Each side of a reclining wheelchair backrest is locked by a sprung pin. The carer pulls it out by this piece, which must also be able to stay out, so that one hand can free both sides in turn.

Datum: the pin's axis, at the flat seat on the frame.
- The pin ends in an M4 thread, from 1.5 to 6.9 mm above the seat. Its 5 mm shoulder is level with the seat.
- When locked, the piece rests on the seat and sets the pin's depth.
- A fixed 3 mm dowel stands 9 mm from the axis and is 9.5 mm high.
- The pin can be pulled 5.2 mm, and must be out by at least 4.5 mm to free the backrest.
- The spring pulls back with less than 5 N.
- A wall of the recess is 17 mm from the axis.
- 6,000 a year; gloved fingers, rain.

Pull, turn and rest is the whole job, and a round piece turned from 6061-T6 bar does it with one extra hole.

A 12 mm neck stands on the seat and lifts the head by 4.5 mm, so fingertips get under it. The head is 24 mm across and 4 mm thick, and leaves 5 mm to the recess wall.

When locked, the fixed dowel passes through a 3.4 mm hole in the head, 9 mm off the axis, so the knob can't turn. Pulled by 5.2 mm, the head's underside is 9.7 mm up and clears the 9.5 mm dowel. After a small turn the head rests on the dowel's end and holds the pin out by 5 mm, more than the 4.5 it needs.

The M4 thread runs right through, and the knob's face tightens against the pin's shoulder. The rims are chamfered for the fingers.

The part in OpenSCAD (millimetres):

```openscad
// Lock knob.

$fn = 96;

eps = 0.01;

TAP = 4;  // M4, through the knob
HOLD_OUT = 9;  // a knob that is pulled and turned rests on this pin, so that one hand frees both sides in turn
HOLD_OUT_D = 3.4;
HOLD_OUT_DEPTH = 5;
LOCK_KNOB = [[5.5, 0], [6, 0.5], [6, 4.5], [11.5, 4.5], [12, 5], [12, 7.5], [11, 8.5]];
HEIGHT = LOCK_KNOB[len(LOCK_KNOB) - 1][1];


// A turned piece from its outside, [radius, z].
module shaft(profile) {
    rotate_extrude()
        polygon(concat([[0, profile[0][1]]], profile, [[0, profile[len(profile) - 1][1]]]));
}


module lock_knob() {
    difference() {
        shaft(LOCK_KNOB);
        translate([0, 0, -eps])
            cylinder(d = TAP, h = HEIGHT + 2 * eps);
        translate([-HOLD_OUT, 0, HEIGHT - HOLD_OUT_DEPTH])
            cylinder(d = HOLD_OUT_D, h = HOLD_OUT_DEPTH + eps);
    }
}


lock_knob();
```
